- When the user loosens the dose knob of a hand dispenser, this spring must push a small toothed block out of its track, then hold the slider where it is left. The slider weighs under 5 g.
- Heights are from the block's plate, which is 12.6 mm long and 15.4 mm wide. In its middle stand the teeth, 7 mm long and 11.6 mm wide, with roots at 1.1 mm and crests at 1.8 mm.
- The track faces the plate. Beside its teeth run two smooth lanes, each 1.7 mm wide, from 6 to 7.7 mm off the centre line. They lie at 1.1 mm when locked and 2.2 mm when loosened.
- The lanes are PP and must not be scored as the slider moves 63 mm.
- It stays out of the liquid, but acid vapour can reach it. 15 to 40 °C.
- We need 3,000 a year.

There is only 1.1 mm between plate and lanes, too little for a coil spring. A leaf of 0.15 mm hard 301 strip fits. It stays elastic where a plastic finger would creep, but 301 does not suit the place: no liquid gets there, yet hydrochloric acid vapour and damp air pit this steel and can crack it under load. Before the leaf is made, the strip must change to Hastelloy C-276, cold-rolled to spring temper and also 0.15 mm thick. It is about as stiff, so the shape stays. The outline is cut by laser and then bent, so no blanking die is needed for 3,000 a year.

A 7.2 x 12 mm window drops over the teeth. Two 1 mm rungs beside it keep the leaf in place along the track. The side strips are 1.7 mm wide, like the lanes, and run past the teeth unbroken, so their middle flexes too and softens the spring.

Each arm leaves the plate 5 mm from the centre and touches at 9.8 mm. The last millimetre turns back, so a rounded bend slides on the PP.

The shape drawn lies between the two positions, with a rise of 1.35 mm; less the leaf's thickness, the lanes leave 0.95 mm when locked and 2.05 mm when loosened. Forming bends each knee 16° further. The free arms then rise about 2.6 mm and still press after the block has backed off.

The part in CadQuery (millimetres):

```python
"""Leaf spring."""

import math

import cadquery as cq

PER_ML = 7
STEP_ML = 0.2
TRACK_W = 15.4
TEETH_W = 12
STOP_L = 12.6
STOP_TEETH = 5
STOP_PLATE = 1.4
STOP_T = 2.5
LEAF_T, LEAF_R, LEAF_RUNG, LEAF_KNEE, LEAF_TIP, LEAF_TAIL = 0.15, 1, 1, 5, 9.8, 1
LEAF_PRESS = 0.4
TOOTH = PER_ML * STEP_ML
LEAF_WINDOW = STOP_TEETH * TOOTH + 0.2


def leaf_line():
    """Half of the leaf's centre line: knee, tip and tail."""
    rise = STOP_T - STOP_PLATE - LEAF_T + LEAF_PRESS
    return [(LEAF_KNEE, LEAF_T / 2), (LEAF_TIP, LEAF_T / 2 + rise), (LEAF_TIP + LEAF_TAIL, LEAF_T / 2 + rise * (1 - LEAF_TAIL / (LEAF_TIP - LEAF_KNEE)))]


def leaf_side(d):
    """Half of the leaf's face at height d over its centre line: both ends of the knee's and the tip's arc, then the tail's end."""
    knee, tip, tail = leaf_line()
    slope = math.atan2(tip[1] - knee[1], tip[0] - knee[0])
    c, s = math.cos(slope), math.sin(slope)
    a = (LEAF_R + LEAF_T / 2) * math.tan(slope / 2)
    b = (LEAF_R + LEAF_T / 2) * math.tan(slope)
    return [
        (knee[0] - a, knee[1] + d),
        (knee[0] + a * c - d * s, knee[1] + a * s + d * c),
        (tip[0] - b * c - d * s, tip[1] - b * s + d * c),
        (tip[0] + b * c + d * s, tip[1] - b * s + d * c),
        (tail[0] + d * s, tail[1] + d * c),
    ]


# four tips on the track's lanes lift the loosened teeth clear and hold the slider by friction
top = leaf_side(LEAF_T / 2)
bottom = leaf_side(-LEAF_T / 2)
piece = (
    cq.Workplane("XZ")
    .moveTo(0, LEAF_T)
    .lineTo(*top[0])
    .tangentArcPoint(top[1], relative=False)
    .lineTo(*top[2])
    .tangentArcPoint(top[3], relative=False)
    .lineTo(*top[4])
    .lineTo(*bottom[4])
    .lineTo(*bottom[3])
    .tangentArcPoint(bottom[2], relative=False)
    .lineTo(*bottom[1])
    .tangentArcPoint(bottom[0], relative=False)
    .lineTo(0, 0)
    .close()
    .extrude(TRACK_W / 2, both=True)
    .mirror("YZ", union=True)
)

# two rungs are left, at the ends of the block's teeth
windows = (
    cq.Workplane("XY")
    .rect(LEAF_WINDOW, TEETH_W)
    .rarray(LEAF_WINDOW + 2 * LEAF_RUNG + STOP_L, 1, 2, 1)
    .rect(STOP_L, TEETH_W)
    .extrude(STOP_T, both=True)
)

result = piece.cut(windows)
```
